This is the front long member of the machine's bench-top base, a frame 1,150 × 300 × 70 mm. Measure x from its middle, positive to the right, and depth back from its front face. The top plates meet it 30 mm deep, flush on top, and steel end members 70 mm high close both ends. M12 feet stand at x ±558, 18 deep, under threaded blocks 22 mm square. At mid-height sit two pressure gauges (case 42, front flange 58) at x −157 and −58, and two regulators (neck 30) at −243 and 28. An air cylinder moves through the top between x −494 and −420, as far forward as 13 deep. For strength, put everything on this beam at mid-span: 53 kg of machine, 75 N of reels and 100 N from forearms, 700 N in all. Dry assembly room. We need 150 a year.

The beam spans 1,116 mm between its feet and is also the panel for gauges and regulators. I fold it as a channel from 2.5 mm S235 sheet, 70 mm high with 30 mm flanges. One laser-cut blank then holds every opening, and the steel welds to the rest of the frame before powder coating.

With 700 N in the middle the moment is 700 × 1,116 / 4 = 195 N m. Over about 5,800 mm³, counted through a gauge hole, that is 34 MPa, so thicker sheet would only add weight.

Both flanges point back. The lower one takes the feet in 13 mm holes, and the upper one meets the top plates. The panel holes are 42.5 and 30.5 mm, half a millimetre over the units' necks. For the cylinder the upper flange is notched 74 mm wide, back from 13 mm deep. The notch lies near a foot, where the moment is at most a quarter of that at mid-span.

CAD program (CadQuery, mm):

```python
"""Front beam."""

import cadquery as cq

CLEARANCE = {3: 3.4, 4: 4.5, 5: 5.5, 6: 6.6, 8: 9, 12: 13}
BASE_L, BASE_W, BASE_H = 1150, 300, 70
BASE_FRONT = -140
BEAM_T, BEAM_FLANGE = 2.5, 30
WINDOW_X, WINDOW_Y = (-494, -420), (-127, 38)  # for the seal cylinders
FOOT_X, FOOT_Y = 558, 132  # from the middle of the base
GAUGE_X = (-157, -58)
GAUGE_CASE = 42
REGULATOR_X, REGULATOR_NECK = (-243, 28), 30


def channel(length, wide=BASE_H, flange=BEAM_FLANGE, t=BEAM_T):
    """A folded channel along x, the web's outside on y = 0, the flanges toward +y."""
    inside = (
        cq.Workplane("XY", origin=(0, t, 0))
        .box(length, flange, wide - 2 * t, centered=(True, False, True))
        .edges("|X and <Y")
        .fillet(t)
    )
    return (
        cq.Workplane("XY")
        .box(length, flange, wide, centered=(True, False, True))
        .edges("|X and <Y")
        .fillet(2 * t)
        .cut(inside)
    )


def web_holes(d, xs):
    return cq.Workplane("XZ").pushPoints([(x, 0) for x in xs]).circle(d / 2).extrude(-BEAM_T)


foot_holes = (
    cq.Workplane("XY", origin=(0, 0, -BASE_H / 2))
    .pushPoints([(x, BASE_W / 2 - FOOT_Y) for x in (-FOOT_X, FOOT_X)])
    .circle(CLEARANCE[12] / 2)
    .extrude(BEAM_T)
)

window_front = WINDOW_Y[0] - BASE_FRONT
window = cq.Workplane("XY", origin=(WINDOW_X[0], window_front, 0)).box(
    WINDOW_X[1] - WINDOW_X[0], BEAM_FLANGE - window_front, BASE_H, centered=False
)

result = (
    channel(BASE_L)
    .cut(foot_holes)
    .cut(web_holes(GAUGE_CASE + 0.5, GAUGE_X))
    .cut(web_holes(REGULATOR_NECK + 0.5, REGULATOR_X))
    .cut(window)
)
```
